This is the front air chamber of a PTFE bellows pump. Positions in mm: z outward from mid-pump, y up from the bellows axis, inlet side −x.

- Hold 0.5 MPa air; take an R1/4 male thread from −x.
- Locate a 109 mm PTFE flange (5 to 180 °C), its 112.5 mm O-ring at z 20.5 and steel ring bearing at z 30.45.
- Clear 104 mm folds and a 99 mm plate reaching z 109.25.
- Pass 29 mm tube welds at z 0: sideways at y −13, upwards at x −22.
- Seal a 12 mm shaft; guide 8 mm rods at y ±71.5 in 20 mm guards; enclose their 154 x 46 mm yoke.
- Take four sprung tie rods at (±60, ±46), 1,950 N each.
- Let the rear chamber close up 1.2 mm.
- Carry two M10 electrodes at (±21, −66, 92), a top handle and end cover.
- Stand in acid fumes on M8 studs at (±57.5, −88, 127.5).
- 800 a year.

Chamber, feet, rod supports and yoke housing are one A356 sand casting, which at 800 a year needs patterns and no metal die. It has 1° of draft and 2.5 mm of machining stock on mouth, rim and feet. Baked PTFE keeps the fumes off.

The register is 111 mm, because the flange grows 109 x 1.3e-4 x 157 K = 2.2 mm by 180 °C. It then fills the register: the aluminium's own growth and the give of hot PTFE take up what exceeds the 2 mm. A 112.6 mm entry runs past the tube notches, so the O-ring doesn't touch their edges. At the O-ring the wall is 3.6 mm, and the air causes 0.5 x 55.5 / 3.6 = 8 MPa.

Further in, the bore is 107.5 mm, 1.75 mm clear of the folds. The floor lies 2.25 mm beyond the plate's last position, or 1.05 mm once the body has settled. The air port runs through the flange into a cast pocket in that floor.

The mouth stops 0.6 mm short of mid-pump, half the settling. The foot slots are 10 mm wide and open outward, which allows for error in the studs' spacing.

The model, in FreeCAD:

```python
"""Front cylinder."""

import FreeCAD as App
import Part
from FreeCAD import Vector
from math import cos, radians, sin, tan

AXIS_H = 88
RETAINING_T = 6.35
DRAFT, STOCK, BLEND = 1, 2.5, 3
SLOPE = tan(radians(DRAFT))
MOUTH_AT, MOUTH_CHAMFER = 0.6, 0.75  # the mouths meet, metal on metal, once the PTFE has settled by 1.2
COLLAR_AT, FLANGE_AT, PARTING_AT, RIM_AT = 94, 103, 116, 137
BARREL_D, COLLAR_D, EDGE_R = 117.5, 122, 2
CHAMBER_D, CHAMBER_AT, BORED_D, BORED_AT, REGISTER_D = 106.5, 111.5, 107.5, 99, 111
ENTRY_D, ENTRY_AT, REGISTER_AT = 112.6, 15.3, 17.3  # the O-ring passes the notches untouched
FLANGE_W, FLANGE_H, FLANGE_R = 151, 120, 14
HOUSING_W, HOUSING_H, HOUSING_R = 62.5, 168, 11
WELL_W, WELL_H, WELL_R = 52, 159, 6
WINDOW = [(13.5, 62.5), (24.5, 62.5), (24.5, 77.5), (19.5, 77.5), (18.5, 72), (13.5, 70.5)]
FOOT_PITCH, FOOT_W, FOOT_T, FOOT_AT = 115, 34, 9, 136
SLOT_W, SLOT_AT, RIB_T, RIB_H = 10, 125, 5, 18  # slots for M8 bolts
NOTCH_D = 35  # clears the 3 mm weld fillet round each port tube
AIR_X, AIR_Y, AIR_BOSS_D = 80, -8, 22
AIR_D = 13.16
AIR_CORE = 11.5
AIR_TAP = 12
AIR_POCKET_X, AIR_POCKET_D, AIR_DRILL = 41, 14, 41
BOSS_W, BOSS_D, BOSS_AT = 44, 48, 123.2
INLET_Y = -13
OUTLET_X = 22
HEAD_AT = 15
LIP_T = 9.1
SHOULDER_AT = HEAD_AT + LIP_T + RETAINING_T
LEAD_IN = 1.3
SEAL_AT = 113.5
SEAL_BORE = 19.5
SEAL_W = 3.2
SEAL_MOUTH_D = SEAL_BORE + 2 * LEAD_IN * tan(radians(30))
BUSH_D = 26
BUSH_NOSE = 3
BUSH_AT = SEAL_AT + SEAL_W
RETAINER_PCD = 35
RETAINER_SCREWS = 3
RETAINER_TAP = 7
RETAINER_DRILL = 8.5
ROD_Y = 71.5
ROD_BUSH_D = 10
ROD_BUSH_AT = 107.5
ROD_HOLE = 8.5
ROD_MOUTH_D = 10.6
SOCKET_AT = ROD_BUSH_AT - 1
SOCKET_D = 20.5
TIE_X = 60
TIE_Y = 46
TIE_HOLE = 13.5
SPOT_D, SPOT_AT = 27, PARTING_AT - 1.5
WASHER_SEAT_D = 20.5
WASHER_AT = 109.5
TAB_Y = 28
TAB_L = 15
TAB_SCREW_AT = 129
TAB_TAP = 8
PAD_X, PAD_W, PAD_STOCK, PAD_AT = 32, 13, 1.5, RIM_AT - TAB_L - 1  # milled pads under the tabs
HANDLE_D = 8
HANDLE_X = 44.5
HANDLE_SUNK, HANDLE_SOCKET, HANDLE_SOCKET_D = 19, 7, HANDLE_D + 0.1  # the plain shank takes the bending; the hole ends 3.5 clear of the air chamber
HANDLE_TAP, HANDLE_DRILL = HANDLE_SUNK + 2, HANDLE_SUNK + 4.5
GUSSET_W, GUSSET_H, GUSSET_T = 16, 18, 3.5
HANDLE_AT = (FLANGE_AT + PARTING_AT) / 2
PROBE_X, PROBE_Y, PROBE_AT, PROBE_BOSS_D, PROBE_SPOT_D, PROBE_TAP, PROBE_DRILL = 21, -66, 92, 19, 15, 14, 22
STUD_D = 10
STUD_PITCH = 1
HOLDER_GLAND_D = 10.9
HOLDER_GLAND_W = 2.2
DOWN = Vector(0, 0, -1)
TIES = [(x, y) for y in (TIE_Y, -TIE_Y) for x in (-TIE_X, TIE_X)]
TABS = [(side, y) for side in (1, -1) for y in (TAB_Y, -TAB_Y)]
RODS = [(0, ROD_Y), (0, -ROD_Y)]
BORE_STEPS = [(ENTRY_D, MOUTH_AT), (ENTRY_D, ENTRY_AT), (REGISTER_D, REGISTER_AT), (REGISTER_D, SHOULDER_AT), (BORED_D, SHOULDER_AT),
              (BORED_D, BORED_AT - BLEND), (BORED_D - 2 * BLEND, BORED_AT)]
RETAINER_HOLES = [(RETAINER_PCD / 2 * cos(radians(360 * i / RETAINER_SCREWS)), RETAINER_PCD / 2 * sin(radians(360 * i / RETAINER_SCREWS)))
                  for i in range(RETAINER_SCREWS)]


def rectangle(x, y, w, h, r=0):
    """The corners of a rectangle centred on (x, y)."""
    return [(x - w / 2, y - h / 2, r), (x + w / 2, y - h / 2, r), (x + w / 2, y + h / 2, r), (x - w / 2, y + h / 2, r)]


def outline(corners, z=0, inset=0):
    """A closed wire round counter-clockwise corners (x, y[, radius]), moved inward by inset."""
    points = [Vector(c[0], c[1], z) for c in corners]
    bends = []
    for i, p in enumerate(points):
        u = (p - points[i - 1]).normalize()
        v = (points[(i + 1) % len(points)] - p).normalize()
        turn = u.cross(v).z
        half = u.getAngle(v) / 2
        p = p + (v - u) * (inset / turn)
        r = corners[i][2] if len(corners[i]) > 2 else 0
        if r:
            r += -inset if turn > 0 else inset
        middle = p + (v - u).normalize() * (r / cos(half) - r)
        bends.append((r, p - u * (r * tan(half)), middle, p + v * (r * tan(half))))
    edges = []
    for i, (r, start, middle, end) in enumerate(bends):
        edges.append(Part.LineSegment(bends[i - 1][3], start).toShape())
        if r:
            edges.append(Part.Arc(start, middle, end).toShape())
    return Part.Wire(edges)


def drafted(corners, z, height, draft=DRAFT):
    """A prism from z, up or down by height, that narrows by the draft angle."""
    inset = abs(height) * tan(radians(draft))
    return Part.makeLoft([outline(corners, z), outline(corners, z + height, inset)], True, True)


def revolved(corners):
    """Turns a profile of (radius, z[, corner radius]) about the Z axis."""
    profile = Part.Face(outline(corners))
    profile.rotate(Vector(0, 0, 0), Vector(1, 0, 0), 90)
    return profile.revolve(Vector(0, 0, 0), Vector(0, 0, 1), 360)


def bore(at, into, *steps):
    """Cutters for (diameter, depth) steps from a point."""
    return [Part.makeCylinder(d / 2, depth, at, into) for d, depth in steps]


def lead_in(at, d):
    """A cutter for a 30 degree chamfer, d across at its mouth, down from a point."""
    depth = 1 / tan(radians(30))
    return Part.makeCone(d / 2 - 1, d / 2, depth, at + DOWN * depth)


def make_casting(side):
    """The cylinder as cast. side: the sign of x on which its ports lie."""
    mouth = MOUTH_AT - STOCK
    sole = -AXIS_H - STOCK
    leg_x = (FOOT_PITCH - FOOT_W) / 2
    half = [(HOUSING_W / 2, -HOUSING_H / 2, HOUSING_R), (HOUSING_W / 2, -FLANGE_H / 2, BLEND), (leg_x, -FLANGE_H / 2, BLEND),
            (leg_x, sole, 0), (FLANGE_W / 2, sole, 0), (FLANGE_W / 2, FLANGE_H / 2, FLANGE_R),
            (HOUSING_W / 2, FLANGE_H / 2, BLEND), (HOUSING_W / 2, HOUSING_H / 2, HOUSING_R)]
    flange = drafted(half + [(-x, y, r) for x, y, r in reversed(half)], PARTING_AT, FLANGE_AT - PARTING_AT)
    casting = flange.makeFillet(EDGE_R, [e for e in flange.Edges
                                         if e.CenterOfMass.z < FLANGE_AT + 0.1 and e.CenterOfMass.y > -FLANGE_H / 4])

    # yoke housing, with the shaft's boss
    housing = drafted(rectangle(0, 0, HOUSING_W, HOUSING_H, HOUSING_R), PARTING_AT, RIM_AT + STOCK - PARTING_AT)
    casting = casting.fuse(housing).removeSplitter()
    x, y = HOUSING_W / 2 + BLEND - 0.5, -FLANGE_H / 2
    bend = BLEND * sin(radians(45))
    low, high = PARTING_AT, PARTING_AT + BLEND
    cove = Part.Wire([
        Part.LineSegment(Vector(-x, y, low), Vector(x, y, low)).toShape(),
        Part.Arc(Vector(x, y, low), Vector(x - bend, y, high - bend), Vector(x - BLEND, y, high)).toShape(),
        Part.LineSegment(Vector(x - BLEND, y, high), Vector(BLEND - x, y, high)).toShape(),
        Part.Arc(Vector(BLEND - x, y, high), Vector(bend - x, y, high - bend), Vector(-x, y, low)).toShape(),
    ])
    casting = casting.fuse(Part.Face(cove).extrude(Vector(0, FLANGE_H, 0))).removeSplitter()
    casting = casting.cut(drafted(rectangle(0, 0, WELL_W, WELL_H, WELL_R), RIM_AT + STOCK, PARTING_AT - RIM_AT - STOCK))
    boss = drafted(rectangle(0, 0, WELL_W + 2, BOSS_W), PARTING_AT, BOSS_AT + STOCK - PARTING_AT, 3 * DRAFT)
    casting = casting.fuse(boss).removeSplitter()
    casting = casting.makeFillet(BLEND, [e for e in casting.Edges
                                         if abs(abs(e.CenterOfMass.y) - BOSS_W / 2) < 0.01 and abs(e.CenterOfMass.x) < 1])

    # gusset beside the handle, and pads for the cover's tabs
    corner = Vector(HOUSING_W / 2 - 1, FLANGE_H / 2, PARTING_AT)
    gusset = Part.makePolygon([corner, corner + Vector(GUSSET_W, 0, 0), corner + Vector(0, 0, GUSSET_T), corner])
    bodies = [Part.Face(gusset).extrude(Vector(0, -GUSSET_H, 0))]
    for s, y in TABS:
        pad = rectangle(s * HOUSING_W / 2, y, 2 * (PAD_X + PAD_STOCK) - HOUSING_W, PAD_W)
        bodies.append(drafted(pad, PARTING_AT, RIM_AT + 1 - PARTING_AT))
    casting = casting.multiFuse(bodies).removeSplitter()

    # windows beside the guard tubes
    window = drafted([(x, y, EDGE_R) for x, y in WINDOW], FLANGE_AT, PARTING_AT - FLANGE_AT, 2 * DRAFT)
    windows = [window, window.mirror(Vector(0, 0, 0), Vector(1, 0, 0))]
    windows += [w.mirror(Vector(0, 0, 0), Vector(0, 1, 0)) for w in windows]
    casting = casting.cut(windows)

    # feet and their ribs
    bodies = []
    for x in (FOOT_PITCH / 2, -FOOT_PITCH / 2):
        foot = drafted(rectangle(x, sole + (FOOT_T + STOCK) / 2, FOOT_W, FOOT_T + STOCK), PARTING_AT, FOOT_AT - PARTING_AT)
        bodies.append(foot.makeFillet(BLEND, [e for e in foot.Edges
                                              if e.CenterOfMass.z > FOOT_AT - 0.1 and abs(e.CenterOfMass.x - x) > FOOT_W / 4]))
    casting = casting.multiFuse(bodies).removeSplitter()
    rib_y = FOOT_T - AXIS_H - 1
    for x in (leg_x + RIB_T / 2 + 0.5, -leg_x - RIB_T / 2 - 0.5):
        sections = [outline(rectangle(x, rib_y + high / 2, thick, high), z)
                    for z, thick, high in ((PARTING_AT, RIB_T, RIB_H), (FOOT_AT - BLEND, RIB_T - 1, 0.5))]
        casting = casting.fuse(Part.makeLoft(sections, True))
    casting = casting.removeSplitter()

    # barrel and its bosses
    root = COLLAR_D / 2 + (FLANGE_AT - COLLAR_AT) * SLOPE
    barrel = revolved([(0, mouth), (BARREL_D / 2, mouth), (BARREL_D / 2 + (COLLAR_AT - mouth) * SLOPE, COLLAR_AT - 1), (COLLAR_D / 2, COLLAR_AT),
                       (root, FLANGE_AT, BLEND - 0.5), (root + BLEND, FLANGE_AT), (0, PARTING_AT)])
    casting = casting.fuse(barrel).removeSplitter()
    for x in (PROBE_X, -PROBE_X):
        boss = rectangle(x, PROBE_Y - 2 + (PROBE_BOSS_D + 2) / 2, PROBE_BOSS_D, PROBE_BOSS_D + 2, 1.5)
        casting = casting.fuse(drafted(boss, PARTING_AT, PROBE_AT - PROBE_BOSS_D / 2 - PARTING_AT))
    for s in (1, -1):
        casting = casting.fuse(Part.makeCylinder(AIR_BOSS_D / 2, AIR_X + 1 - HOUSING_W / 2,
                                                 Vector(s * AIR_X, AIR_Y, PARTING_AT), Vector(-s, 0, 0)))
    casting = casting.removeSplitter()

    # air chamber, the pocket that the port opens into, and notches for the tubes
    floor_r = CHAMBER_D / 2 - (CHAMBER_AT - mouth) * SLOPE
    casting = casting.cut(revolved([(0, mouth), (CHAMBER_D / 2, mouth), (floor_r, CHAMBER_AT, EDGE_R), (0, CHAMBER_AT)]))
    casting = casting.cut(Part.makeCone(AIR_POCKET_D / 2, AIR_POCKET_D / 2 - 1, PARTING_AT - CHAMBER_AT - 0.5,
                                        Vector(side * AIR_POCKET_X, AIR_Y, CHAMBER_AT)))
    for at, along in ((Vector(0, INLET_Y, mouth - 0.5), Vector(side, 0, 0)), (Vector(side * OUTLET_X, 0, mouth - 0.5), Vector(0, 1, 0))):
        casting = casting.cut(Part.makeCylinder(NOTCH_D / 2, BARREL_D, at, along))
    return casting.removeSplitter()


side = -1

cylinder = make_casting(side).common(Part.makeBox(200, 200, RIM_AT - MOUTH_AT, Vector(-100, -AXIS_H, MOUTH_AT)))

# register with a lead-in for the O-ring, the bore round the folds, and the mouth's chamfer
chamfer_r = BARREL_D / 2 - MOUTH_CHAMFER
cuts = [
    revolved([(0, MOUTH_AT)] + [(d / 2, z) for d, z in BORE_STEPS] + [(0, BORED_AT)]),
    revolved([(chamfer_r, MOUTH_AT), (chamfer_r + STOCK, MOUTH_AT), (chamfer_r + STOCK, MOUTH_AT + STOCK)]),
]
cuts += bore(Vector(0, 0, RIM_AT), DOWN, (BOSS_D, RIM_AT - BOSS_AT), (BUSH_D, RIM_AT - BUSH_AT - BUSH_NOSE),
             (SEAL_BORE, RIM_AT - SEAL_AT), (TIE_HOLE, RIM_AT))
for s, y in TABS:
    cuts.append(Part.makeBox(STOCK, PAD_W, RIM_AT - PAD_AT,
                             Vector(s * (PAD_X + STOCK / 2) - STOCK / 2, y - PAD_W / 2, PAD_AT)))
cuts.append(lead_in(Vector(0, 0, BUSH_AT + BUSH_NOSE), SEAL_MOUTH_D))
for x, y in RETAINER_HOLES:
    cuts += bore(Vector(x, y, BOSS_AT), DOWN, (4, RETAINER_TAP), (3.3, RETAINER_DRILL))
for x, y in TIES:
    cuts += bore(Vector(x, y, PARTING_AT), DOWN, (SPOT_D, PARTING_AT - SPOT_AT), (WASHER_SEAT_D, PARTING_AT - WASHER_AT),
                 (TIE_HOLE, PARTING_AT - FLANGE_AT))
for x, y in RODS:
    cuts += bore(Vector(x, y, PARTING_AT), DOWN, (ROD_BUSH_D, PARTING_AT - ROD_BUSH_AT), (ROD_HOLE, PARTING_AT - FLANGE_AT))
    cuts.append(lead_in(Vector(x, y, PARTING_AT), ROD_MOUTH_D))
    cuts += bore(Vector(x, y, SOCKET_AT), DOWN, (SOCKET_D, SOCKET_AT))
for x in (FOOT_PITCH / 2, -FOOT_PITCH / 2):
    left, right = Vector(x - SLOT_W / 2, -AXIS_H, SLOT_AT), Vector(x + SLOT_W / 2, -AXIS_H, SLOT_AT)
    rise = Vector(0, 0, 2 * (FOOT_AT - SLOT_AT))
    slot = Part.Wire([Part.Arc(left, Vector(x, -AXIS_H, SLOT_AT - SLOT_W / 2), right).toShape(),
                      Part.LineSegment(right, right + rise).toShape(),
                      Part.LineSegment(right + rise, left + rise).toShape(),
                      Part.LineSegment(left + rise, left).toShape()])
    cuts.append(Part.Face(slot).extrude(Vector(0, FOOT_T, 0)))
for x in (PROBE_X, -PROBE_X):
    at = Vector(x, PROBE_Y, PROBE_AT)
    cuts += bore(at, Vector(0, -1, 0), (PROBE_SPOT_D, STOCK))
    cuts += bore(at, Vector(0, 1, 0), (HOLDER_GLAND_D, HOLDER_GLAND_W), (STUD_D, PROBE_TAP), (STUD_D - STUD_PITCH, PROBE_DRILL))
port, into = Vector(side * AIR_X, AIR_Y, PARTING_AT), Vector(-side, 0, 0)
cuts += bore(port, into, (AIR_D, AIR_TAP), (AIR_CORE, AIR_DRILL))
cuts.append(Part.makeCone(AIR_CORE / 2, 0, 0.3 * AIR_CORE, port + into * AIR_DRILL, into))
cuts += bore(Vector(HANDLE_X, FLANGE_H / 2, HANDLE_AT), Vector(0, -1, 0),
             (HANDLE_SOCKET_D, HANDLE_SOCKET), (HANDLE_D, HANDLE_TAP), (6.8, HANDLE_DRILL))
for s, y in TABS:
    cuts += bore(Vector(s * PAD_X, y, TAB_SCREW_AT), Vector(-s, 0, 0), (3, TAB_TAP))
for tool in cuts:
    cylinder = cylinder.cut(tool)

result = cylinder.removeSplitter()
Part.show(result)
```
